The moving electrode of a vacuum capacitor hangs from the floor of a spun copper cup, by way of a terminal brazed into it. Brazing leaves the floor soft. Design a part that stiffens it from the vacuum side.

- Floor: 1.3 mm thick and flat out to 100 mm diameter, where a 0.5 mm corner radius leads into the wall.
- Terminal: a copper skirt 70.94 mm across passes through the floor and ends 4 mm beyond its inner face. The part fits round it.
- Load: air presses the terminal inward with about 400 N, always.
- Stiffness: the electrodes have gaps of only 0.75 mm, so the floor must stay flat.
- Floor and skirt are joined in a vacuum furnace, and go through a second run at 780 °C.
- Vacuum below 0.000001 mbar; up to 125 °C in service.
- We build 300 capacitors a year, with one of these in each.

Between skirt and wall the bare floor spans 15 mm. Even with both edges held rigidly, the terminal's load alone would give 3 × 400 × 15 / (π × 71 × 1.3²) = 48 MPa, about where annealed copper yields. So it gets a flat ring, brazed over its inner face.

The ring is oxygen-free copper. It is soft after brazing too, but it expands exactly as the cup does, so the floor isn't warped on cooling, and it is clean enough for the vacuum. Thickness gives the stiffness: at 4 mm the ring alone is (4 / 1.3)³ = 29 times as stiff as the floor. It also ends flush with the skirt, so the braze joint uses the skirt's full length.

The outside is 99 mm, which stops 0.5 mm short of the corner radius, so the ring lies flat. The bore is 71 mm, 0.06 mm over the skirt for the braze to creep in.

It is laser-cut from stock 4 mm plate, which needs no tool. Only the bore is then machined, since only that is a fit.

CAD program (build123d, mm):

```python
"""Backing ring."""

from build123d import *

NECK_SEAT = 71
BACKING_D, BACKING_T = 99, 4  # stiffens the upper cup, which leaves the furnace soft
ON_BASE = (Align.CENTER, Align.CENTER, Align.MIN)
CUT = Mode.SUBTRACT


def disc(d, z0, z1, mode=Mode.ADD):
    """A round step or bore on the axis of the piece being built."""
    with Locations((0, 0, z0)):
        Cylinder(d / 2, z1 - z0, align=ON_BASE, mode=mode)


bore = NECK_SEAT
d = BACKING_D
height = BACKING_T

with BuildPart() as p:
    disc(d, 0, height)
    disc(bore, 0, height, CUT)

result = p.part
```
